On each side of a harvest platform a unit of up to 85 kg, either a fuel tank or a vacuum pump, needs a flat seat that it can be bolted to from above. The seat lies on two level steel beams, 80 mm wide and 240 mm between centres, which stick out from the chassis and end 115 mm outboard of the unit's centre. The unit's 10 mm thick feet take M10 x 20 bolts on a pattern of 170 mm across the machine by 400 mm along it, centred between the beams; rough ground shakes it, it stands in rain, and 40 are needed a year.

The bolts sit 200 mm from the centre, but the beams' outer faces are only 160 mm out, so the seat has to carry the feet 40 mm past the beams. A flat plate does that without brackets. Half the unit's 834 N at 40 mm gives 17 N m, and across 230 x 10 mm that is under 5 MPa.

The thickness comes from the threads. An M10 x 20 bolt through a 10 mm foot leaves 10 mm of thread, so a 10 mm plate uses all of it and needs no nuts.

It is S355, laser-cut to 230 x 450 mm with 10 mm corner radii. The four holes are drilled and tapped M10, and the plate is painted with the frame it's welded to. Its outer edge ends flush with the beams.

The model, in CadQuery:

```python
"""Tank plate."""

import cadquery as cq

MID_T = 10
TANK_FEET = (170, 400)


w = TANK_FEET[0] + 60
h = TANK_FEET[1] + 50
t = MID_T
radius = 10
d = 10

plate = cq.Workplane("XY").rect(w, h).extrude(t).edges("|Z").fillet(radius)
holes = cq.Workplane("XY").rarray(*TANK_FEET, 2, 2).circle(d / 2).extrude(t)

result = plate.cut(holes)
```
